An overhead nutrunner hangs from a rolling carriage on a sliding shaft, and this part joins the shaft's guide housing to the carriage's flange above it. The flange's flat underside is 725 mm above the housing's shoulder. The housing is 76 mm outside and has a centring spigot of 67.6 mm, 3 mm long; a 60 mm collar on the shaft travels up and down inside. The part passes an opening that leaves a 90 mm circle around its axis. It carries 1,500 N m of torque and about 300 N m of bending, should twist by less than 1°, and works indoors. We need 20 a year.

The torque must pass round a moving shaft, so a round tube is the natural section. I take 76 x 4 mm in S355. The 68 mm bore drops over the spigot with 0.4 mm of play and leaves 4 mm all round the collar. The outside ends flush with the housing, so the joint can be butt-welded and dressed smooth, and 7 mm stays free on each side in the opening.

Shear from 1,500 N m is 48 MPa and bending adds about 19 MPa, both low for this steel. Stiffness decides more than strength: over 725 mm the tube twists about 0.7°.

It is sawn square to 725 mm from stock tube and has no holes or machined seats. The tube must be seamless, as a weld seam inside would foul the spigot. Even so, the outside of ordinary tube may be 0.76 mm over or under, more than the spigot's 0.4 mm of play, so each lower end is tried on the housing before welding, and a tight one is bored to 68 mm, 4 mm deep. Whatever must be accurate belongs in the housing or the flange and is finished after welding. The welded column is painted as one.

The part in CadQuery (millimetres):

```python
"""Column tube."""

import cadquery as cq

LIFT_UP = 10
LIFT_DOWN = 690
TUBE_D = 76
TUBE_WALL = 4
TUBE_Z = 1272
WIPER_CAP_T = 10
NUT_HOUSING_Z, NUT_HOUSING_L, NUT_HOUSING_PILOT = TUBE_Z + WIPER_CAP_T, 348, 3
BUFFER_T = 10
COLLAR_T = 10
STOP_RING_T = 4
SHAFT_TOP = NUT_HOUSING_Z + NUT_HOUSING_L + STOP_RING_T + LIFT_DOWN + BUFFER_T
CROWN_Z, PLATE_T = SHAFT_TOP + COLLAR_T + BUFFER_T + LIFT_UP, 12
TUBE_L = CROWN_Z - PLATE_T - NUT_HOUSING_Z - NUT_HOUSING_L + NUT_HOUSING_PILOT

result = (
    cq.Workplane("XY")
    .circle(TUBE_D / 2)
    .circle(TUBE_D / 2 - TUBE_WALL)
    .extrude(TUBE_L)
)
```
